Spatter must not fall into the mesh where a small pinion drives the turning table of a welding positioner. Design a cover for it, 200 a year.

It stands on a flat 12 mm steel deck; heights count from there. Distances run from the table's axis along the line through the pinion. The table gear's tips reach 158.1 mm and its top is at 39. The pinion's centre is at 178.5, its tip radius 26.4, its end at 40. Around the pinion, on an 85 mm circle, stand four M8 hexagon heads, 15 mm across corners and 7.3 high, at 23, 113, 203 and 293 degrees from that line.

The table's clamp bolts pass overhead and need everything above 44 clear. The cover carries no load, but it should survive a knock and come off for greasing.

The gap overhead is the hard limit: pinion at 40, bolts at 44. Sheet of 1.5 mm, held 1.5 above the pinion, puts the roof's top at 43.

The hexagon heads set the width. Two of them reach about 46.6 mm to the side, so the side walls stand 48.5 from the middle inside, 100 mm over all. The back wall is folded down at 229 mm, behind the outermost head, and stops 1.5 mm above the deck. In front the walls begin at 153 mm. A roof that began there too would overlap the gear's rim by 5 mm, but that falls short: the pinion's tips reach in to 152.1 mm, and 0.9 mm of the mesh would lie bare to spatter. So the roof runs on to 148 mm as a flat tongue 90 mm wide, 4.1 mm past the tips; the walls stay at 153, for at 148 they would touch the gear. The gear curves away quickly enough that the side walls clear its tips by more than 2 mm.

Everything comes from one laser-cut blank of DC01, which folds without cracking at this tight radius: a hat section with the roof's tail bent down. Two 16 mm feet take one M5 screw each, outside the walls where a key reaches them. Powder coat keeps rust off.

CAD program (FreeCAD, mm):

```python
"""Pinion hood."""

import math

import FreeCAD as App
import Part
from FreeCAD import Vector

FACE_H = 125
HOOD_T, HOOD_X, HOOD_W, HOOD_FOOT, HOOD_GAP = 1.5, (153, 229), 100, 16, 1.5  # over the rotation pinion's nip; x from the spindle
HOOD_TONGUE = (148, 90)  # the roof runs on to this x, past the pinion's tips, and is so wide there
DECK_H = 31
DECK_T = 12
PLATE_T = 21
SPACER_T = 22
CLEARANCE = {3: 3.4, 4: 4.5, 5: 5.5, 6: 6.6, 8: 9, 10: 11, 12: 13.5}
DECK_TOP = DECK_H + DECK_T
PLATE_H = FACE_H - PLATE_T
GEAR_TOP = PLATE_H - SPACER_T
TURN_SHAFT_H = GEAR_TOP + 1
HOOD_H = TURN_SHAFT_H + HOOD_GAP + HOOD_T - DECK_TOP
HOOD_HOLES = [(sum(HOOD_X) / 2, side * (HOOD_W / 2 + HOOD_FOOT - 8)) for side in (-1, 1)]


def outline(corners):
    """A flat face from (point, corner radius)."""
    points = [point for point, r in corners]
    bends = []
    for k, (point, r) in enumerate(corners):
        a = (points[k - 1] - point).normalize()
        b = (points[(k + 1) % len(points)] - point).normalize()
        half = a.getAngle(b) / 2
        start = point + a * (r / math.tan(half))
        middle = point + (a + b).normalize() * (r / math.sin(half) - r)
        end = point + b * (r / math.tan(half))
        bends.append((r, start, middle, end))
    edges = []
    for (r, start, middle, end), following in zip(bends, bends[1:] + bends[:1]):
        if r:
            edges.append(Part.Arc(start, middle, end).toShape())
        edges.append(Part.LineSegment(end, following[1]).toShape())
    return Part.Face(Part.Wire(edges))


def folded(path, t, normal):
    """Section of sheet along a middle line with its bends; the inside radius is one thickness."""
    ways = [(b - a).normalize() for a, b in zip(path, path[1:])]
    sides = {1: [], -1: []}
    for k, point in enumerate(path):
        near = ways[max(k - 1, 0):k + 1]
        middle = near[0] + near[-1]
        shift = normal.cross(middle) * (t / 2 / (1 + near[0].dot(near[-1])))
        turn = near[0].cross(near[-1]).dot(normal)
        for side in sides:
            r = (t if turn * side > 0 else 2 * t) if len(near) > 1 else 0
            sides[side].append((point + shift * side, r))
    return outline(sides[1] + sides[-1][::-1])


def hood_paths():
    """Middle lines of the hood: its hat section, and its roof with the back folded down."""
    t = HOOD_T / 2
    y, top = HOOD_W / 2 - t, HOOD_H - t
    half = [(y, top), (y, t), (HOOD_W / 2 + HOOD_FOOT, t)]
    hat = [(-y, z) for y, z in half[::-1]] + half
    roof = [(HOOD_X[0], top), (HOOD_X[1] - t, top), (HOOD_X[1] - t, HOOD_GAP)]
    side = HOOD_W / 2 - 2 * HOOD_T
    return [Vector(HOOD_X[0], y, z) for y, z in hat], [Vector(x, -side, z) for x, z in roof]


hat, roof = hood_paths()
hat = folded(hat, HOOD_T, Vector(1, 0, 0)).extrude(Vector(HOOD_X[1] - 2 * HOOD_T - HOOD_X[0], 0, 0))
roof = folded(roof, HOOD_T, Vector(0, -1, 0)).extrude(Vector(0, HOOD_W - 4 * HOOD_T, 0))
# the tongue; its rear half lies in the roof
tongue = Part.makeBox(2 * (HOOD_X[0] - HOOD_TONGUE[0]), HOOD_TONGUE[1], HOOD_T,
                      Vector(HOOD_TONGUE[0], -HOOD_TONGUE[1] / 2, HOOD_H - HOOD_T))
hood = hat.fuse(roof).fuse(tongue).removeSplitter()
for x, y in HOOD_HOLES:
    hood = hood.cut(Part.makeCylinder(CLEARANCE[5] / 2, HOOD_H, Vector(x, y, -1)))

result = hood
Part.show(result)
```
